Customers take their drink through a hatch in the kiosk's front. We want a frame round it that glows evenly, so that they find it, and that covers the raw sheet edge where their hands pass.

Work from the hatch's centre. The front is 1.5 mm steel with an opening of 184 x 234 mm, corners R14. Leave at least 175 x 225 mm clear for hand and cup. The window's sill begins 168 mm above the centre. The light is a flexible LED strip, 6 mm wide and 4 mm thick, glued in as a closed loop; its lead comes through the steel 106 mm to the left and 60 below the centre. You can reach the steel from behind, and no fixing may show in front.

Expect knocks, wet hands and daily wiping. Quantity: 120 a year.

Light has to pass through the frame, so it is translucent green acrylic, routed from 15 mm plate. At 120 a year a mould would not pay.

The opening is 180 x 230 mm, so the acrylic stands 2 mm inside the steel edge all round and hides it. The outside is 270 x 320 mm with R40 corners, 8 mm below the sill. Both front edges are rounded by 6 mm for hands.

A groove in the back, 8 mm wide and 5 deep, holds the LED loop. It leaves 10 mm of translucent material in front to spread the light, and it passes over the lead's hole.

Four blind pilot holes of 2.3 mm take 2.9 mm tapping screws from behind, through 3.4 mm holes in the steel. Without them nothing would hold the frame. They are in its back, 121 mm to the left and right of the centre and 95 mm above and below it. They are 9 mm deep, so 6 mm stays closed in front, and there they lie outside the groove. Acrylic cracks easily, so the screws are driven by hand.

The part in CadQuery (millimetres):

```python
"""Hatch bezel. The origin is the hatch's centre on the steel's front face; y points up and z out to the customer."""

import cadquery as cq

HATCH = (180, 230)
HATCH_R = 12
BEZEL, BEZEL_R, BEZEL_T, BEZEL_EDGE = (270, 320), 40, 15, 6
GLOW, GLOW_R, GLOW_WIDE, GLOW_DEEP = (212, 262), 24, 8, 5  # groove of the green strip
PILOTS, PILOT_D, PILOT_DEEP = (242, 190), 2.3, 9  # holes for the screws from behind: their spacing, width and depth


def block(x, y, z, r):
    """A block of size x by y by z standing on the steel, its upright edges rounded by r."""
    return cq.Workplane("XY").rect(x, y).extrude(z).edges("|Z").fillet(r)


bezel = (
    block(*BEZEL, BEZEL_T, BEZEL_R)
    .cut(block(*HATCH, BEZEL_T, HATCH_R))
    .faces(">Z")
    .edges()
    .fillet(BEZEL_EDGE)
)
glow = block(GLOW[0] + GLOW_WIDE, GLOW[1] + GLOW_WIDE, GLOW_DEEP, GLOW_R + GLOW_WIDE / 2).cut(
    block(GLOW[0] - GLOW_WIDE, GLOW[1] - GLOW_WIDE, GLOW_DEEP, GLOW_R - GLOW_WIDE / 2)
)
pilots = cq.Workplane("XY").rarray(*PILOTS, 2, 2).circle(PILOT_D / 2).extrude(PILOT_DEEP)

result = bezel.cut(glow).cut(pilots)
```
